This is the live output terminal of a 1 kW matching network. The plasma chamber's feed rod screws into its front, and a copper strap from the tuning circuit is bolted to its rear.

It sits in a PTFE bush. Distances are from the floor of the bush's pocket, on the axis.

- Pocket: hexagonal, 19.1 mm across flats, open to the front and 26 mm deep. Its corners are rounded to 3.5 mm, which leaves 20.97 mm across them.
- Behind the floor: a 12.2 mm hole through a nose that ends at 11.8 mm.
- Feed rod: M6 male thread, entering from the front. Tightening it must not turn this part.
- Strap: its front face lies 12 mm behind the floor. It has a 6.6 mm hole for an M5 screw.
- The strap's screw must not squeeze the PTFE, which would creep and loosen the joint.
- 22 A at 13.56 MHz, 1.1 kV peak.
- Yearly quantity: 200.

The stud is made from 19 mm hexagon copper bar, which fits the pocket's flats as bought, so the bush takes the torque of the feed rod. Copper carries the 22 A with little loss, and silver plating keeps both contact faces conductive.

The pocket's corners reach only 20.97 mm across, while a full 19 mm hexagon measures 21.9 mm. The stud's corners are therefore turned down to 20.5 mm.

The head is 21 mm long and stays 5 mm inside the pocket's mouth. Behind it a 12 mm shank passes through the bush. The shank is 12 mm long and stands 0.2 mm proud of the nose, so the strap is clamped against copper and the PTFE stays unloaded.

The front thread is M6, 9 mm deep, which is one and a half diameters. The rear one is M5, 11 mm deep. Both have 2.5 mm of drilled hole beyond for chips, and 33 - 11.5 - 13.5 = 8 mm of solid copper remains between them.

The model, in OpenSCAD:

```openscad
// Output stud.

$fn = 96;
eps = 0.01;

TAP_DEEP = 11;  // blind threads
CHIP_ROOM = 2.5;
STUD_FLATS = 19;
STUD_HEAD = 20.5;
STUD_HEAD_LONG = 21;
STUD_SHANK = 12;
STUD_LONG = 12;
STUD_SOCKET = 9;

// A tapped blind hole below z = 0, with the rest of its drilled core.
module blind_thread(size, core, deep = TAP_DEEP) {
    translate([0, 0, -deep])
        cylinder(d = size, h = deep + eps);
    translate([0, 0, -deep - CHIP_ROOM])
        cylinder(d = core, h = deep + CHIP_ROOM + eps);
}

module stud() {
    difference() {
        union() {
            linear_extrude(STUD_HEAD_LONG)
                intersection() {
                    circle(d = STUD_FLATS / cos(30), $fn = 6);
                    circle(d = STUD_HEAD);
                }
            translate([0, 0, -STUD_LONG])
                cylinder(d = STUD_SHANK, h = STUD_LONG + eps);
        }
        translate([0, 0, STUD_HEAD_LONG])
            blind_thread(6, 5, STUD_SOCKET);
        translate([0, 0, -STUD_LONG])
            rotate([180, 0, 0])
                blind_thread(5, 4.2);
    }
}

stud();
```
